- An air cushion that massages the fingers inside a sleeve-like wrap.
- Datum: start of the wrap's fold at the wrist end; x negative toward the thumb's side, y toward the fingertips, z = 0 on the upper layer's inner face. The hand is below.
- It is welded to that face. The wrap is TPU-coated, does not stretch, and closes the cushion from above.
- Air enters through a 5.8 mm spout at (−34, 113), which stands 0.4 mm into the cushion.
- Room: from x = 0 to a side edge that runs from (−84, 75) to (−79, 136); from y = 76, where another bladder ends, to the edge binding at y = 131.5. The layers lie 18 mm apart but are soft; the sleeve that they form is 200 mm round at the fingers.
- Fingers: 84 × 20 mm together.
- 30 kPa, released and filled again through each session.
- 30,000 a year.

A flat sheet welded to a wrap that does not stretch could swell only by drawing its own edges in, and would touch less of the fingers. The cushion needs spare cloth. I form it 7 mm deep, which gives about 8 mm more cloth each way than the wrap above it. That leaves 11 mm open, less than the fingers' 20 mm, so the hand must slide in while the cushion is empty: the fingers press it flat and round the sleeve out. They are 2 × 64 + π × 20 = 191 mm round, and the sleeve is 200 mm.

It is 0.6 mm cloth coated with TPU, so it welds to the wrap. It is formed over a pad and trimmed round a flat rim. The 3 mm rim gives the weld an even width, and 10 mm corners keep the weld from peeling at a point.

The outline runs from y = 78 to 130 and is 72 to 76 mm wide, clear of the binding's stitches and the next bladder. I estimate a patch of 50 × 28 mm on these fingers: 0.03 N/mm² × 1,400 mm² = 42 N. Slimmer hands will feel less.

CAD program (build123d, mm):

```python
"""Finger bladder."""

import math
from functools import cache
from build123d import *

BLADDER_T, BLADDER_H, BLADDER_SLOPE, BLADDER_R = 0.6, 7, 2, 1  # the bladders hang inside the wrap, which does not stretch, and swell against the hand
WELD_W = 3
BLADDERS = {  # corners and radii, nipple
    "finger": ([(-1, 78, 10), (-1, 130, 10), (-73, 130, 10), (-77, 78, 10)], (-34, 113)),
    "palm": ([(-1, 6, 10), (-1, 76, 10), (-84, 76, 10), (-124, 79, 9), (-101, 6, 10)], (-32, 21)),
}


def outline(corners):
    """A face through corners (x, y) or (x, y, radius)."""
    points, runs = [Vector(c[0], c[1]) for c in corners], []
    for i, corner in enumerate(corners):
        p, radius = points[i], corner[2] if len(corner) > 2 else 0
        a, b = (points[i - 1] - p).normalized(), (points[(i + 1) % len(points)] - p).normalized()
        half = math.radians(a.get_angle(b)) / 2
        reach = radius / math.tan(half)
        runs.append([p + a * reach, p + (a + b).normalized() * (radius / math.sin(half) - radius), p + b * reach] if radius else [p])
    edges = []
    for run, following in zip(runs, runs[1:] + runs[:1]):
        edges += [Edge.make_three_point_arc(*run)] if len(run) > 1 else []
        edges.append(Edge.make_line(run[-1], following[0]))
    face = Face(Wire(edges))
    return face if face.normal_at().Z > 0 else -face


def inset(corners, by):
    """The same corners, moved inward."""
    points, moved = [Vector(c[0], c[1]) for c in corners], []
    turn = math.copysign(1, sum(a.cross(b).Z for a, b in zip(points, points[1:] + points[:1])))
    for i, corner in enumerate(corners):
        a, b = (points[i] - points[i - 1]).normalized(), (points[(i + 1) % len(points)] - points[i]).normalized()
        p = points[i] + Vector(-a.Y - b.Y, a.X + b.X) * (turn * by / (1 + a.dot(b)))
        radius = corner[2] - by * math.copysign(1, turn * a.cross(b).Z) if len(corner) > 2 and corner[2] else 0
        moved.append((p.X, p.Y, radius))
    return moved


def bladder_form(name, less, past=0.0):
    """A cushion that hangs from its rim at z = 0, so much smaller toward the hand; it runs so far past its welded face."""
    corners, deep = BLADDERS[name][0], BLADDER_H - BLADDER_T
    root = WELD_W + (BLADDER_R + less) * math.tan(math.atan2(deep, BLADDER_SLOPE) / 2)
    levels = [(less - BLADDER_T, root), (less - BLADDER_H, root + BLADDER_SLOPE)]
    cushion = Solid.make_loft([Pos(0, 0, z) * outline(inset(corners, by)).outer_wire() for z, by in levels], True)
    rim = Solid.extrude(Pos(0, 0, past) * outline(corners), (0, 0, less - BLADDER_T - past))
    form = cushion.fuse(rim)
    crown, shoulder, _ = form.faces().filter_by(Plane.XY).sort_by(Axis.Z)
    form = form.fillet(BLADDER_R + less, shoulder.inner_wires()[0].edges())
    return form.fillet(BLADDER_R + BLADDER_T - less, crown.edges())


@cache
def make_bladder(name):
    with BuildPart() as part:
        add(bladder_form(name, 0))
        add(bladder_form(name, BLADDER_T, 0.5), mode=Mode.SUBTRACT)
    return part.part


result = make_bladder('finger')
```
